- End of a pipette's plunger. It pushes the piston drive in a detachable head, and lands on the stop that ends measuring.
- Datum: that stop's top face, z = 0. Heights are for the plunger up at 10 µL; it moves 12 mm down.
- Plunger rod, steel: knurled 2.5 mm spigot, 6 mm long, below a 3 mm hexagon that ends at z = 12.
- Return spring: 5.6 mm outside, 0.35 mm wire, pushing up at z = 10.
- Around the foot above z = 0: a bore of 8.5 mm. The stop has a 6.4 mm hole and yields 2 mm.
- Spring retainer: 3.8 mm hole, z = -14 to -12.
- Pushrod in the head: a socket 5.1 mm across and 2.5 mm deep, with its floor at z = -21. It must lift off freely, and turn against the foot when the head swivels.
- Thumb force 35 N, of which up to 15 N reaches the pushrod.
- 121 °C steam; 5,000 a year.

The foot joins handle and head without fastening them: it only stands in the pushrod's socket. Its end is 1.6 mm across, so it turns there with little friction, and 15 N on 2 mm² is 7.5 MPa. PVDF slides dry, takes that pressure and withstands 121 °C. It is moulded, parted at the flange.

The flange is 8 mm across. It runs in the 8.5 mm bore and overlaps the stop's 6.4 mm hole by 0.8 mm all round. On that ring, 35 N gives 35 / 18 = 1.9 MPa.

Below the flange the stem is 4.5 mm, which centres the return spring on its 4.9 mm inside and leaves 1 mm of wall round the rod's spigot. Farther down it is 3.6 mm or less, to slide through the retainer's 3.8 mm hole. The thick part stays clear of that hole even at full travel.

The rod's hole is 0.1 mm tight. The hexagon's step rests on the foot's top, so the push does not depend on the press fit.

The part in build123d (millimetres):

```python
"""Plunger foot. Its lower end is at z = 0 here, which is z = -21 in the brief."""

from math import radians, tan
from build123d import *

KNURL = 0.1  # how tight a knurled shank sits in plastic; the crests that stand out beyond that are left off
ROD_D = 2.5
ROD_SPIGOT = 6
FOOT_LENGTH = 33
FOOT_T = 2


def turned(*points):
    """A round solid from its half section, as (diameter, height)."""
    with BuildPart() as solid:
        with BuildSketch(Plane.XZ):
            Polygon(*[(d / 2, z) for d, z in points], align=None)
        revolve(axis=Axis.Z)
    return solid.part


def peg(d, z0, z1, taper=0):
    """A round of diameter d at z0, which narrows toward z1 by its taper."""
    return turned((0, z0), (d, z0), (d - 2 * abs(z1 - z0) * tan(radians(taper)), z1), (0, z1))


flange = FOOT_LENGTH - FOOT_T
with BuildPart() as foot:
    add(turned((0, 0), (1.6, 0), (3, 0.6), (3.6, flange - 7), (4.4, flange - 5), (4.5, flange), (8, flange), (8, FOOT_LENGTH), (0, FOOT_LENGTH)))
    add(peg(ROD_D - KNURL, FOOT_LENGTH - ROD_SPIGOT, FOOT_LENGTH), mode=Mode.SUBTRACT)

result = foot.part
```
